- **Job:** one of two handed floats that trim a flooded pool robot and keep it upright. Each must lift at least 3.5 N net, 2.5 m under water.
- **Datum (mm):** floor z 0; y 0 midway between the axles, nose toward -y; x from the middle to the left.
- **Posts that can hold it:** at (105, -55), (105, 20) and (66, 121). They are 16.1, 16.2 and 16.4 across at z 170, and 1.3 thinner at z 232. It goes on from above.
- **Outside:** the shell's inner wall, x 121 at y -55, 120 at y 10, 119.4 at y 20 and 112 at y 85; y 146 at x 80.
- **Inside:** a basket that is lifted out, to x 90 as far back as y 26. Leave 20 free round the pump's inlet, 80 across, at (0, 70).
- **Height:** free from z 165 to 238.
- **Environment:** chlorinated water. 60,000 a year.

Lift is volume, so the block fills the odd space between shell, basket and pump. Its plan follows the shell's wall, stays at x 92 beside the basket and widens inward behind it, stopping about 22 mm short of the pump's inlet. Between z 170 and 232 that gives 0.45 litres, or 4.4 N less a little for its own weight. Sitting this high, it rights the robot. Its outer corner at (118.5, 20) clears the shell's wall by 0.9 mm; 1 mm further out it would touch.

Closed-cell foam cannot flood if it is scratched, as a hollow float would. Beads fused in a shut mould give the whole shape at once, with 1 degree of taper upward and 4 mm corners. The beads also set how close the inner face may come to the holes. At x 94 beside the basket and x 55 beside the rear hole, the foam between would be only about 3 mm thick, or one bead: it would fill badly, and could split on the post. The face therefore lies at x 92 and x 52. That leaves 5 to 6 mm of foam, and still clears the basket by 2 mm and the pump's inlet by 22 mm.

The three holes follow the taper of the posts but are 1 mm smaller across. The foam starts freely from above and grips ever harder over the last 48 mm, so it needs no fasteners.

The model, in build123d:

```python
"""Left float."""

import math
from functools import cache
from build123d import *

WALL = 2.5
DRAFT = 0.6
SLOPE = math.tan(math.radians(DRAFT))
CHASSIS_X = 98
TOWERS = [(105, -55, 241), (105, 20, 248), (66, 121, 257)]  # x, y, top
TOWER_BORE, TOWER_WALL = 10, 2.3
FLOAT_Z, FLOAT_GRIP = (170, 232), 0.5  # the floats trim it to 0.5 kg in water
FLOAT_PLAN = [(92, -90), (117, -90), (120, -55), (118.5, 20), (114, 55), (101, 113), (87, 137), (52, 141), (52, 104), (68, 90), (68, 30), (92, 30)]  # x, y; it leaves 5 of foam beside the posts


def peg(d, z0, z1, at=(0, 0), draft=DRAFT, plane=Plane.XY):
    """A boss, pin or hole of diameter d at z0 that narrows by its draft on the way to z1."""
    base = Plane(plane.from_local_coords((*at, z0)), plane.x_dir, plane.z_dir * (1 if z1 > z0 else -1))
    long = abs(z1 - z0)
    return Solid.make_cone(d / 2, d / 2 - long * math.tan(math.radians(draft)), long, base) if draft else Solid.make_cylinder(d / 2, long, base)


def tower_room(x, y, top, grow=0.0):
    """The tapered bore of a hollow post. Grown by TOWER_WALL it is the post's outside; grown by less, a hole that grips the post."""
    foot = CHASSIS_X
    return peg(TOWER_BORE + 2 * grow + 2 * (top - foot) * SLOPE, foot, top - WALL + grow * WALL / TOWER_WALL, (x, y))


@cache
def make_left_float():
    z0, z1 = FLOAT_Z
    with BuildPart() as block:
        with BuildSketch(Plane.XY.offset(z0)) as plan:
            Polygon(*FLOAT_PLAN, align=None)
            fillet(plan.vertices(), 4)
        extrude(amount=z1 - z0, taper=1)
        add([tower_room(*tower, TOWER_WALL - FLOAT_GRIP) for tower in TOWERS], mode=Mode.SUBTRACT)
    return block.part


result = make_left_float()
```
